Inside a clamp cylinder with a 40 mm bore, the piston takes air on both sides and guides the inner end of the rod. Yearly need: 3,000.

Take the face toward the rod as datum. A magnet holder bears there and must be clamped tight by the piston. The rod enters with an 11.96 mm pilot for 1.5 mm, a relief to 4 mm, then an M10 x 1.25 thread that ends at 15.5 mm. Thread locker secures this thread and seals it against the air. The rod's end must not touch the rubber stop that meets the piston's far face.

It carries a bought double-acting seal, 40 x 32 x 3 mm, and a split acetal guide ring, 6 mm wide and 1.5 mm thick. The offset clamp load presses the guide ring against the bore with up to 690 N. Pressure is 1 MPa in work and 1.5 MPa in test.

All the features are round, and the piston should add little moving mass, so it is turned from 6061-T6 bar.

It is 16 mm long, which keeps the rod's end 0.5 mm inside the far face. A 12 mm pilot bore, 2 mm deep, centres it on the rod, and the thread does the clamping.

The body is 39.5 mm across, 0.25 mm clear of the bore all round. The guide ring's groove has a 36.85 mm root, so the ring stands at 39.85 mm and touches first. At 690 N it bears 2.9 MPa. The seal has its own groove, 3.25 mm wide with a 32 mm root, and 2.25 mm of metal separates the two.

A round piston gives a spanner nothing to hold. Two 4 mm holes in the far face, 24 mm apart and 3 mm deep, take a pin spanner.

The model, in FreeCAD:

```python
"""Piston. Z runs from the far face toward the rod; the brief's datum face is at PISTON_LENGTH."""

import FreeCAD as App
import Part
from FreeCAD import Vector

BORE = 40
EDGE = 0.3
CHAMFER = 0.5
PISTON_D = 39.5
PISTON_LENGTH = 16
PISTON_THREAD = 10
PILOT_D = 12
PILOT_DEPTH = 2
SEAL_FROM = 2.5
SEAL_GROOVE = 3.25
SEAL_ROOT = 32
WEAR_FROM = 8
WEAR_GROOVE = 6.2
WEAR_THICK = 1.5
WEAR_PLAY = 0.15
WEAR_ROOT = BORE - WEAR_PLAY - 2 * WEAR_THICK
SPANNER_HOLE = 4
SPANNER_DEPTH = 3
SPANNER_PITCH = 24


def groove(root, start, width):
    """Ring that cuts a groove in an outside diameter."""
    base = Vector(0, 0, start)
    return Part.makeCylinder(BORE / 2, width, base).cut(Part.makeCylinder(root / 2, width, base))


def rims(piece, *places):
    """The round edges at each (diameter, height)."""
    rounds = [e for e in piece.Edges if isinstance(e.Curve, Part.Circle)]
    return [
        e for e in rounds
        if any(abs(e.Curve.Radius - d / 2) < 1e-3 and abs(e.Curve.Center.z - z) < 1e-3 for d, z in places)
    ]


piston = Part.makeCylinder(PISTON_D / 2, PISTON_LENGTH)
piston = piston.cut(groove(SEAL_ROOT, SEAL_FROM, SEAL_GROOVE))
piston = piston.cut(groove(WEAR_ROOT, WEAR_FROM, WEAR_GROOVE))
piston = piston.cut(Part.makeCylinder(PISTON_THREAD / 2, PISTON_LENGTH))
piston = piston.cut(Part.makeCylinder(PILOT_D / 2, PILOT_DEPTH, Vector(0, 0, PISTON_LENGTH - PILOT_DEPTH)))
piston = piston.makeChamfer(CHAMFER, rims(piston, (PISTON_D, 0), (PISTON_D, PISTON_LENGTH)))
piston = piston.makeChamfer(EDGE, rims(piston, (PILOT_D, PISTON_LENGTH), (PISTON_THREAD, 0)))
# Holes for a pin spanner
for y in (-SPANNER_PITCH / 2, SPANNER_PITCH / 2):
    piston = piston.cut(Part.makeCylinder(SPANNER_HOLE / 2, SPANNER_DEPTH, Vector(0, y, 0)))

result = piston
Part.show(result)
```
